- Pivot pin for a hand lever that swings 157 degrees between two cast zinc cheeks. It must stay in for good and leave the lever free.
- Depths from the front cheek's outer face:
  - front cheek 0 to 1.5 mm, hole 5.1 mm;
  - lever hub in the gap, 5.4 mm thick, hole 5.15 mm;
  - back cheek 7.5 to 9.0 mm, hole 3.7 mm. Its inner face slopes 0.5 degrees, so one side of the hole lies slightly nearer.
- Hole sizes are as cast. Cheeks and lever are then plated with copper, nickel and chrome, which narrows the holes by about 0.05 mm.
- The cheeks are thin and must not be squeezed together.
- Load: 230 N across the pin, 460 N in overload, shared by both cheeks.
- The front end is in plain view and under the fingers. Wine, damp, hand washing.
- 400,000 a year, two per product.

The two hole sizes call for a stepped pin: 4.85 mm through the front cheek and lever, 3.45 mm through the back cheek. That leaves 0.25 mm of play in the cheeks and 0.3 mm in the lever as cast, and about 0.2 and 0.25 mm once they are plated.

The step is what keeps the lever free. It lies 7.47 mm deep and bears on the back cheek, so closing the tail clamps that cheek alone and doesn't draw the two together.

Brass C260 resists damp and is ductile enough to be cold headed from wire and then rolled over. A 2.3 mm bore makes the tail thin enough to curl outward to 5.4 mm with little force. The model shows it as set, 1.6 mm deep. The blank must be bored 3.0 mm deep, because the rolled rim's 10.4 mm³ takes 2.0 mm of tail beyond the cheek. Even if the hollow part's 5.2 mm² took a cheek's whole 230 N in overload, it would see only 44 MPa in shear.

In front, a smooth dome 8.2 mm across and 2.2 mm high covers the hole and suits the fingers.

The model, in CadQuery:

```python
"""Rivet. As set: the head stands on z = 0, and the hollow tail is rolled over the back cheek."""

from math import asin, cos, radians, sin, tan
import cadquery as cq

PIVOT_X = 16.5
FRAME_T = 9  # over both cheeks
SLOT_W = 5.7
SLOT_DRAFT = 0.5
HEAD_D, HEAD_H, HEAD_RIM = 8.2, 2.2, 0.4
RIVET_D, TAIL_D, TAIL_BORE, TAIL_DEEP = 4.85, 3.45, 2.3, 1.6
CLINCH_D, CLINCH_H, RIVET_LEAD = 5.4, 0.6, 0.15
ROUND = 0.4  # head rim and rolled tail


def slope(angle):
    return tan(radians(angle))


SHOULDER_L = FRAME_T / 2 + SLOT_W / 2 + (PIVOT_X - RIVET_D / 2) * slope(SLOT_DRAFT)  # bears on the back cheek

end, bore = -FRAME_T - CLINCH_H, TAIL_BORE / 2

# The domed head, and the angle from its crown at which the rim's round begins
crown = HEAD_H - HEAD_RIM
dome_r = ((HEAD_D / 2) ** 2 + crown**2) / (2 * crown)
dome_z = HEAD_H - dome_r
rim_angle = asin((HEAD_D / 2 - ROUND) / (dome_r - ROUND))


def on_dome(angle):
    return (dome_r * sin(angle), dome_z + dome_r * cos(angle))


rivet = (
    cq.Workplane("XZ")
    .moveTo(0, HEAD_H)
    .threePointArc(on_dome(rim_angle / 2), on_dome(rim_angle))
    .tangentArcPoint((HEAD_D / 2, dome_z + (dome_r - ROUND) * cos(rim_angle)), relative=False)
    .lineTo(HEAD_D / 2, 0)
    .lineTo(RIVET_D / 2, 0)
    .lineTo(RIVET_D / 2, -SHOULDER_L + RIVET_LEAD)
    .lineTo(RIVET_D / 2 - RIVET_LEAD, -SHOULDER_L)
    .lineTo(TAIL_D / 2, -SHOULDER_L)
    .lineTo(TAIL_D / 2, -FRAME_T)
    .lineTo(CLINCH_D / 2, -FRAME_T)
    .lineTo(CLINCH_D / 2, end)
    .lineTo(bore, end)
    .lineTo(bore, end + TAIL_DEEP)
    .lineTo(0, end + TAIL_DEEP + 0.4)
    .close()
    .revolve(360, (0, 0), (0, 1))
    .faces("<Z")
    .edges()
    .fillet(ROUND)
)

result = rivet
```
